The rear body of a 1.7 kg drone, which stands nose up on it on a level pad. The datum is the centre of the frame's aft face.

- The frame is 67 mm square with 8 mm arms on its diagonals. M3 screws stand 5 mm out of it at (±27, ±15.5), and 3 mm dowels stand 3 mm out at (16, 28.5) and (−16, −28.5).
- Motor leads, 4.8 mm across as a bundle, lie on each arm's aft face and join it about 95 mm out.
- Inside: a board reaching 30 mm along x and y, 12 mm aft; a plate reaching 26 mm, 39 mm aft; an 11 mm antenna ending 82 mm aft.
- An 8 mm heat sink on the frame needs outside air.
- A USB plug, 12.35 x 6.5 mm, enters from +y at x = −10, 17 mm aft.
- Propellers, 178 mm across and 140 mm out, sweep 28 to 44 mm aft. Their shafts end 51 mm aft.

Sun, 40 °C, 150 km/h. 300 a year.

A hollow shape with ducts and fins at 300 a year suits filament printing, and ASA stands the sun. It prints on its frame face with the fins up, so only the notches where the leads enter need supports.

The 2 mm wall tapers from 67 to 19 mm across flats, which keeps it clear of the propellers and follows the boards down to the antenna. Four fins on the diagonals carry it 103 mm below the frame, well beyond the shaft ends. They reach 29.5 mm from the axis at the ground and end 2.8 mm below the body, whose open end lets the air out.

A scoop on each side stands out past the frame's edge and opens forward. Its wall is cut away between three vanes, so air reaches the heat sink. Fairings 8.4 mm wide run behind the arms, with channels 6.4 x 5.5 mm for the leads. The screws enter brass inserts in lugs, and blind holes take the dowels. The USB window is gabled so that it prints without support.

The part in build123d (millimetres):

```python
"""Tail. z = 0 is the ground under the fins and +z points to the nose; the brief's datum, the frame's aft face, is at z = 103."""

import math
from build123d import *

UP = (Align.CENTER, Align.CENTER, Align.MIN)
DOWN = (Align.CENTER, Align.CENTER, Align.MAX)
FRAME_Z = 103
FRAME_T = 6
BODY = 67
BODY_R = 6
WALL = 2
LAP_PLAY = 0.25
LEAD_IN = 0.4
ROOT_BLEND = 0.8  # where fairings and fins meet the fuselage
INSIDE = BODY / 2 - WALL
ARM = 140  # fuselage axis to rotor axis
ARM_ANGLES = (45, 135, 225, 315)
INSERT_D = 4
INSERT_HOLE = 7
BOSS_D, BOSS_L = 8, 10
SHELL_BOLT, SHELL_LUG = (27, 15.5), 5  # through shell and frame into the tail
DOWELS = [(16, 28.5), (-16, -28.5)]
DOWEL_L = 12
DOWEL_CLEAR = 3.3
FAIRING_W, FAIRING_EDGE = 8.4, 0.9
TAIL_ROWS = [(2.8, 9.5, 3.5), (13.5, 13.9, 5.4), (27, 19.2, 7.8), (39, 23.6, 9.2), (52, 27.3, 9.9), (65, 30.3, 9.7), (79, 32.3, 8.4),
             (91, 33.2, 6.8), (FRAME_Z, BODY / 2, BODY_R)]
SCOOP_ROWS = [(43, 2.5, 24.2), (52, 6.5, 28.8), (62, 10, 33.5), (72, 12.6, 36.9), (83, 13.8, 38.7), (93, 14.1, 39.2), (FRAME_Z, 14.2, 39.3)]
DUCT_ROWS = [(52, 4, 26.2), *SCOOP_ROWS[2:]]  # runs out into the tail
SCOOP_DEPTH, SCOOP_WALL = 8, 1.2
VANE_PITCH, VANE_T, VANE_L = 10.5, 1.2, 14
COLLAR_L, COLLAR_BAND = 10, 3  # the wall behind a scoop's mouth, and what is left of it between the vanes
TRAILING_ROWS = [(36, 78.6), (116, 83)]
NOTCH_R = 96
CHANNEL_W, CHANNEL_H = 6.4, 5.5
FIN_OUTLINE = [(8, 2.8), (15.8, 2.8), (20.2, 0), (29.5, 0), (35.4, 56), (8, 56)]
FIN_ROOT_T, FIN_EDGE_T = 3, 1
ESC_T = 2
FC_T = 1.6
GROMMET_FLANGE = 2
STACK_SPACER = 8
BOARD_SPACER = 3
ESC_Z = FRAME_Z - STACK_SPACER - GROMMET_FLANGE - ESC_T
FC_Z = ESC_Z - 2 * GROMMET_FLANGE - BOARD_SPACER - FC_T
FC_SIZE = 39
USB_X, USB_Y, USB_W = -10, FC_SIZE / math.sqrt(2), 14  # in the airframe: the USB-C socket's mouth, on a lobe of the board behind a window in the +y scoop
USB_WINDOW_Z = (FC_Z - 2, ESC_Z - 1.5)  # takes the standard plug's body, 12.35 x 6.5
USB_WINDOW_FLARE = 30  # on the side that cuts the scoop's flank, so that no feather edge is left


def corners(x, y):
    return [(x, y), (-x, y), (-x, -y), (x, -y)]


def hull(rows, wall=0):
    """A smooth body through rounded squares, or the room inside it."""
    with BuildPart() as body:
        for z, half, radius in rows:
            with BuildSketch(Plane.XY.offset(z)):
                RectangleRounded(2 * (half - wall), 2 * (half - wall), radius - wall)
        loft()
    return body.part


def dowel_lugs():
    """Two lugs inside the wall that stand on z = 0, each with a blind hole for a dowel."""
    with BuildPart() as lugs:
        with BuildSketch():
            with Locations(*DOWELS):
                RectangleRounded(BOSS_D, BOSS_D, 2)
        extrude(amount=SHELL_LUG)
        with Locations(*DOWELS):
            Cylinder(DOWEL_CLEAR / 2, (DOWEL_L - FRAME_T) / 2 + LAP_PLAY, align=UP, mode=Mode.SUBTRACT)
        chamfer(lugs.edges().filter_by(GeomType.CIRCLE).filter_by(lambda e: e.is_closed).group_by(Axis.Z)[0], LEAD_IN)
    return lugs.part


def fairing_section(radius, base, edge, width, straight=0):
    """Pointed section across an arm that lies along x: full width at base, and for a straight length, thin at edge."""
    start, tip = base + straight, FAIRING_EDGE / 2
    with BuildSketch(Plane.YZ.offset(radius)) as section:
        with BuildLine():
            for side in (1, -1):
                ThreePointArc((side * width / 2, start), (side * (0.35 * width + tip / 3), (start + edge) / 2), (side * tip, edge))
                if straight:
                    Line((side * width / 2, base), (side * width / 2, start))
            Line((-tip, edge), (tip, edge))
            Line((-width / 2, base), (width / 2, base))
        make_face()
    return section.sketch


def scoop(rows, wall=0):
    """An air scoop on the +y face, or the duct inside it."""
    with BuildPart() as body:
        for z, half, back in rows:
            half, back = half - 0.4 * wall, back - wall
            with BuildSketch(Plane.XY.offset(z)) as section:
                Polygon((half, back), (-half, back), (-half - SCOOP_DEPTH, back - SCOOP_DEPTH), (half + SCOOP_DEPTH, back - SCOOP_DEPTH), align=None)
                fillet(section.vertices().group_by(Axis.Y)[-1], 2 - wall)
        loft()
    return body.part


with BuildPart() as fin:
    with BuildSketch(Plane.XZ):
        Polygon(*FIN_OUTLINE, align=None)
    extrude(amount=FIN_ROOT_T, both=True)
    (root, _), (edge, height) = FIN_OUTLINE[0], FIN_OUTLINE[4]
    with BuildSketch():
        Polygon((root, -FIN_ROOT_T / 2), (edge, -FIN_EDGE_T / 2), (edge, FIN_EDGE_T / 2), (root, FIN_ROOT_T / 2), align=None)
    extrude(amount=height, mode=Mode.INTERSECT)
with BuildPart() as fairing:
    loft([fairing_section(r, FRAME_Z, edge, FAIRING_W, -CHANNEL_H) for r, edge in TRAILING_ROWS])
    with BuildSketch(Plane.XZ):  # the notch where the motor leads come in
        Polygon((NOTCH_R + 2, FRAME_Z - CHANNEL_H), (ARM, FRAME_Z - CHANNEL_H), (ARM, FRAME_Z), (NOTCH_R - 1, FRAME_Z), (NOTCH_R + 2, FRAME_Z - 3), align=None)
    extrude(amount=FAIRING_W, both=True, mode=Mode.SUBTRACT)
with BuildPart() as collar:  # the wall runs on behind the mouth, but opens between the vanes onto the heat spreader
    Box(BODY, BODY, 2 * COLLAR_L)
    with Locations((0, 0, -COLLAR_BAND)):
        Box(2 * VANE_PITCH, BODY, COLLAR_L, align=DOWN, mode=Mode.SUBTRACT)
with BuildPart() as duct:
    add(scoop(DUCT_ROWS, SCOOP_WALL))
    with Locations((0, 0, FRAME_Z)):
        add(collar.part, mode=Mode.SUBTRACT)
        with GridLocations(VANE_PITCH, 0, 3, 1):
            Box(VANE_T, 2 * BODY, 2 * VANE_L, mode=Mode.SUBTRACT)
with BuildPart() as tail:
    add(hull(TAIL_ROWS))
    with PolarLocations(0, 4, ARM_ANGLES[0]):
        add([fin.part, fairing.part])
    fillet(tail.edges(Select.NEW), ROOT_BLEND)
    with PolarLocations(0, 4):
        add(scoop(SCOOP_ROWS))
    add(hull(TAIL_ROWS, WALL), mode=Mode.SUBTRACT)
    with PolarLocations(0, 4):
        add(duct.part, mode=Mode.SUBTRACT)
    with Locations((0, 0, FRAME_Z)):
        with PolarLocations(ARM / 2, 4, ARM_ANGLES[0]):  # channels for the motor leads
            Box(ARM / 2, CHANNEL_W, CHANNEL_H, align=DOWN, mode=Mode.SUBTRACT)
        with Locations(*corners(*SHELL_BOLT)):
            Cylinder(BOSS_D / 2, BOSS_L - 1, align=DOWN)
        with Locations(*corners((SHELL_BOLT[0] + INSIDE + 1) / 2, SHELL_BOLT[1])):
            Box(INSIDE + 1 - SHELL_BOLT[0], BOSS_D, BOSS_L - 1, align=DOWN)
        with Locations(*corners(*SHELL_BOLT)):
            Cylinder(INSERT_D / 2, INSERT_HOLE, align=DOWN, mode=Mode.SUBTRACT)
        add(mirror(dowel_lugs(), Plane.XY, mode=Mode.PRIVATE))
    for y in (USB_Y, USB_Y + 2 * SCOOP_DEPTH):  # window for the USB plug and the boot button, gabled so that it prints
        with BuildSketch(Plane.XZ.offset(-y)):
            (low, high), right = USB_WINDOW_Z, USB_X + USB_W / 2
            left = right - USB_W - (y - BODY / 2) * math.tan(math.radians(USB_WINDOW_FLARE))
            Polygon((left, high), (left, low), (USB_X, low - USB_W / 2), (right, low), (right, high), align=None)
    loft(ruled=True, mode=Mode.SUBTRACT)

result = tail.part
```
